- Identifies a small air gripper and shows its pressure range for the machine's whole life.
- Goes on the housing's upper broad face. Datum: the middle of that face's rear edge.
- The flat part is 22 mm wide, between rounded long edges.
- Two M3 mounting holes lie 23 mm ahead, 8 mm to each side; their countersinks begin 21.3 mm ahead and must stay open.
- Customers may screw a bracket to this face, so as little height as possible.
- The surface is anodised aluminium. It sees fingers, a little grease, and -10 to 60 °C.
- 10,000 a year, applied by hand.

Polyester film stands grease and handling better than paper does, and at 0.1 mm it adds hardly any height under a bracket. It is self-adhesive PET, cut on a steel-rule die, which is cheap to make for a plain outline.

The label is 14 x 20.4 mm. Across the face that leaves 0.8 mm of flat on each side, so a label put on slightly askew still doesn't run over the rounded edge, where it would start to peel. Lengthways it ends well short of the mounting holes.

The corners have a 1 mm radius, because square corners lift first when the housing is wiped or handled.

A bracket that reaches over the label, even over all of it, would still sit 0.1 mm out of true, because the face round the mounting holes is bare. Where that matters, the customer's bracket stays clear of the label or has a relief 0.2 mm deep over it. The label stays on, because it carries the pressure range for the machine's whole life.

CAD program (CadQuery, mm):

```python
"""Label, with its length along X and its adhesive side on Z = 0.

The origin is the label's middle, which goes 7.6 mm ahead of the middle of the face's rear edge.
"""

import cadquery as cq

LABEL_L = 14
LABEL_W = 20.4
LABEL_R = 1
LABEL_T = 0.1

result = (
    cq.Workplane("XY")
    .rect(LABEL_L, LABEL_W)
    .extrude(LABEL_T)
    .edges("|Z")
    .fillet(LABEL_R)
)
```
